Inside the tip of a finger plate, a small torsion spring has to turn a 1.2 mm wire leg, and this piece couples the two with up to 85 N mm. Everything lies on the leg's axis in a pocket 15.3 mm wide: 4.15 mm radius is free over the first 3.5 mm from one wall, open below for a key, and 3.75 mm beyond that. The spring, of 0.9 mm wire, has eleven turns with 5.2 mm inside diameter, and its end runs parallel to the axis, 2.8 mm from it, toward the first wall; the leg has a flat underneath, 3.4 mm long and 0.2 mm deep, centred 1.75 mm from that wall. Seen from there, the spring's end lies 120° counter-clockwise from the flat. It must be possible to free the leg again to change a spring, and forty are needed a year.

All its main surfaces are round about the leg, so I turn it from C360 brass, which also taps cleanly at M2. A flange of 7.8 mm, 3 mm thick, fills the wide end of the pocket. It has a 1.1 mm hole for the spring's end, where 85 N mm at 2.8 mm gives 30 N, and a radial M2 hole from below for a set screw on the leg's flat.

The arbor behind it is 4.3 mm in diameter and stays clear of the 5.2 mm coil as that winds tighter. Its root is rounded to 0.4 mm. Overall length is 14.8 mm, which leaves 0.25 mm at each wall. The bore of 1.3 mm runs right through, so medium-strength retaining compound can grip the leg along the whole length and back up a very small screw. It holds about 0.2 N m, which the wire bears when the leg is twisted free; a high-strength grade would hold about 0.8 N m, and the wire would give first.

The model, in CadQuery:

```python
"""Spring hub. Origin in the middle of the flange's outer face, the arbor toward -y; its screw comes from below."""

import math
import cadquery as cq

SET_D = 2
LEAD_IN = 0.3
POCKET_W = 15.3
POCKET_PLAY = 0.25
HUB_D = 7.8
HUB_T = 3
ARBOR_D = 4.3
ARBOR_ROOT_R = 0.4
HUB_BORE = 1.3
HUB_Y, HUB_L = POCKET_W / 2 - POCKET_PLAY, POCKET_W - 2 * POCKET_PLAY  # the flange's outer face
LIFT_WIRE, LIFT_COIL_R, LIFT_PITCH, LIFT_TURNS, LIFT_BEND_R = 0.9, 3.05, 0.92, 11, 1.6
LIFT_Y, LIFT_TAIL, LIFT_LEAD, LIFT_HOLE_D = -6.9, 7, 45, 1.1  # the tail presses on a slot's roof; the other end leads into the flange


def on_coil(centre, radius, angle, y):
    return cq.Vector(centre[0] + radius * math.cos(math.radians(angle)), y, centre[1] + radius * math.sin(math.radians(angle)))


def lift_wire():
    """A lift spring's tail, coil and end, about the upper leg. The end turns inward, then along the leg into the hub's flange."""
    turned, slope = 360 * LIFT_TURNS, LIFT_PITCH / (2 * math.pi * LIFT_COIL_R)
    second = [on_coil((0, 0), LIFT_COIL_R, 90 + turned, LIFT_Y + LIFT_PITCH * LIFT_TURNS)]
    setback = LIFT_BEND_R * math.tan(math.radians(LIFT_LEAD / 2)) + 0.1
    for length, lead in ((setback, 0), (setback + LIFT_BEND_R, LIFT_LEAD)):
        second.append(second[-1] + on_coil((0, 0), length, 180 + turned + lead, length * slope))
    second.append(cq.Vector(second[-1].x, HUB_Y - POCKET_PLAY, second[-1].z))
    first = [cq.Vector(LIFT_TAIL, LIFT_Y, LIFT_COIL_R), cq.Vector(0, LIFT_Y, LIFT_COIL_R)]
    return dict(d=LIFT_WIRE, bend_r=LIFT_BEND_R, first=first, second=second, centre=(0, 0), radius=LIFT_COIL_R, turned=turned)


def lift_hole():
    """Where that end passes through the flange's outer face."""
    end = lift_wire()["second"][-1]
    return cq.Vector(end.x, 0, end.z)


hub = (
    cq.Workplane("XZ")
    .circle(HUB_D / 2)
    .extrude(HUB_T)
    .union(cq.Workplane("XZ").circle(ARBOR_D / 2).extrude(HUB_L))
)
hub = hub.edges(cq.selectors.RadiusNthSelector(0)).edges(">Y").fillet(ARBOR_ROOT_R)
hub = hub.faces("<Y").edges().chamfer(LEAD_IN)

hole = lift_hole()
hub = (
    hub.cut(cq.Workplane("XZ").circle(HUB_BORE / 2).extrude(HUB_L))
    .cut(cq.Workplane("XZ").moveTo(hole.x, hole.z).circle(LIFT_HOLE_D / 2).extrude(HUB_T + ARBOR_ROOT_R))
    .cut(cq.Workplane("XY", origin=(0, -HUB_T / 2, 0)).circle(SET_D / 2).extrude(-HUB_D))
)

result = hub
```
